- Closes the back of a circuit breaker's frame and carries its control gear. Positions are (x, z) in mm from the centreline and underside.
- Frame behind the poles: M6 at (±270, 286) and (±270, 403); M4 at (±260, 23), (±260, 204) and (±260, 385).
- Top rail: M10 cubicle bolts at (±150, 433), M8 eye at (0, 433). Its rearward lip is at z = 448, with a 3 mm inside bend.
- Floor at z = 2; room 650 wide.
- Gear, screwed on from the front: board centred at (45, 239), on 4.2 mm standoffs at (±32, ±77), (±96, ±77), (±96, 39) and (−23.5, 39) from there; its cover, M4 at (±113, ±64) from there; terminal rail, M4 at (207, 240) and (207, 350); lower cover, M4 at (−200, 102), (0, 102) and (200, 102).
- M16 gland (218, 375); M4 earth stud (200, 185).
- Looms tied at (150, 118), level, and (175, 200), upright.
- 1,200 yearly.

The panel has 35 round holes and two raised bridges for cable ties. A turret press makes both in one clamping, while a laser could cut the holes but not raise the bridges. So I use 1.5 mm cold-rolled steel, pierced and lanced, then zinc plated.

All screws are driven from the front, so the threads are in nuts and standoffs pressed in from behind. The nuts' holes are 5.4 mm for M4 and 8.7 mm for M6. The front face stays flat for the board and covers.

Each tie bridge is 5 mm wide and stands 4 mm forward. A tie passes under it and holds the loom without a bought clip.

The panel measures 560 × 442.5 mm. Its top edge stops at z = 445 mm, just where the top rail's bend begins; a taller sheet would ride on the bend and not lie flat. Below, it clears the floor by 0.5 mm. The holes for the cubicle's bolts and the lifting eye pass straight through. Outer edges are broken by 0.2 mm.

CAD program (CadQuery, mm):

```python
"""Back panel."""

from math import cos, radians, sin, sqrt
import cadquery as cq

CLEAR = {3: 3.4, 4: 4.5, 5: 5.5, 6: 6.6, 8: 9, 10: 11, 12: 13}  # clearance holes
CLINCH = {4: (5.4, 7.9, 2), 6: (8.7, 11, 4)}  # shank, body, height
SHEET = 3
DECK_T = 4
FLOOR_T = 2
PANEL_T = 1.5
EDGE_BREAK = 0.2  # brushed off the cut edges of the frame's outer sheets
DECK_Z = 95
UNDER_DECK = DECK_Z - DECK_T
FRAME_X = 280
RAIL_Z = 451
PANEL_Z, PANEL_TOP, PANEL_CORNER = FLOOR_T + 0.5, RAIL_Z - 2 * SHEET, 2
RAIL_EYE = (0, 433)
EYE_BOLT = 8
RAIL_MOUNTS = [(s * 150, 433) for s in (-1, 1)]
RAIL_HOLES = [(RAIL_MOUNTS, CLEAR[10]), ([RAIL_EYE], CLEAR[EYE_BOLT])]
PANEL_BOLTS = [(s * 270, z) for s in (-1, 1) for z in (286, 403)]
PANEL_SCREWS = [(s * 260, z) for s in (-1, 1) for z in (23, 204, 385)]
MODULE_X = 45
MODULE_Z = 239
MODULE_W = 210
MODULE_SCREWS = [(a * (MODULE_W / 2 + 8), b * 64) for a in (-1, 1) for b in (-1, 1)]
STANDOFF_D = 4.2
BOARD_HOLES = [(a * 32, b * 77) for a in (-3, -1, 1, 3) for b in (-1, 1)] + [(x, 39) for x in (-96, -23.5, 96)]
STRIP_X = 207
STRIP_Z = 295
STRIP_SCREWS = (-55, 55)
GLAND, GLAND_HOLE = (218, 375), 16.3  # gland hole M16
BAY_SCREWS = [(x, UNDER_DECK + 11) for x in (-200, 0, 200)]
TIE_WEB = 5
TIE_BRIDGE_L = 22
TIE_BRIDGE_H = 4
TIE_BRIDGES = {"cross": (150, 118, 0), "riser": (175, 200, 90)}  # x, z, angle
BOND_STUD = (200, 185)


def circles(places, d):
    return cq.Workplane("XZ").pushPoints(places).circle(d / 2).extrude(-PANEL_T)


def heading(angle):
    """A way along the back panel, so many degrees up from +x."""
    return cos(radians(angle)), 0, sin(radians(angle))


def shifted(places, u, v):
    return [(a + u, b + v) for a, b in places]


PANEL_NUTS = PANEL_SCREWS + BAY_SCREWS + shifted(MODULE_SCREWS, MODULE_X, MODULE_Z) + [(STRIP_X, STRIP_Z + z) for z in STRIP_SCREWS]
STANDOFFS = shifted(BOARD_HOLES, MODULE_X, MODULE_Z)
PANEL_HOLES = [([BOND_STUD], 4), (STANDOFFS, STANDOFF_D), (PANEL_NUTS, CLINCH[4][0]), (PANEL_BOLTS, CLINCH[6][0]),
               ([GLAND], GLAND_HOLE)]

panel = (
    cq.Workplane("XZ")
    .center(0, (PANEL_Z + PANEL_TOP) / 2)
    .rect(2 * FRAME_X, PANEL_TOP - PANEL_Z)
    .extrude(-PANEL_T)
    .edges("|Y")
    .fillet(PANEL_CORNER)
)
for places, d in RAIL_HOLES:  # these stay open
    panel = panel.cut(circles(places, d))
panel = panel.faces("|Y").edges().chamfer(EDGE_BREAK)
for places, d in PANEL_HOLES:
    panel = panel.cut(circles(places, d))

foot, crown, lag = TIE_BRIDGE_L / 2, TIE_BRIDGE_L / 2 - TIE_BRIDGE_H, PANEL_T * (sqrt(2) - 1)
half = [(crown, TIE_BRIDGE_H), (foot, 0), (foot, -PANEL_T), (foot - lag, -PANEL_T), (crown - lag, TIE_BRIDGE_H - PANEL_T)]
for x, z, angle in TIE_BRIDGES.values():  # lanced for cable ties
    plane = cq.Plane(origin=(x, 0, z), xDir=heading(angle), normal=heading(angle - 90))
    window = cq.Workplane(plane).center(0, -PANEL_T / 2).rect(TIE_BRIDGE_L, PANEL_T).extrude(TIE_WEB / 2, both=True)
    bridge = (
        cq.Workplane(plane)
        .polyline(half + [(-u, v) for u, v in half[::-1]])
        .close()
        .extrude(TIE_WEB / 2, both=True)
    )
    panel = panel.cut(window).union(bridge)

result = panel
```
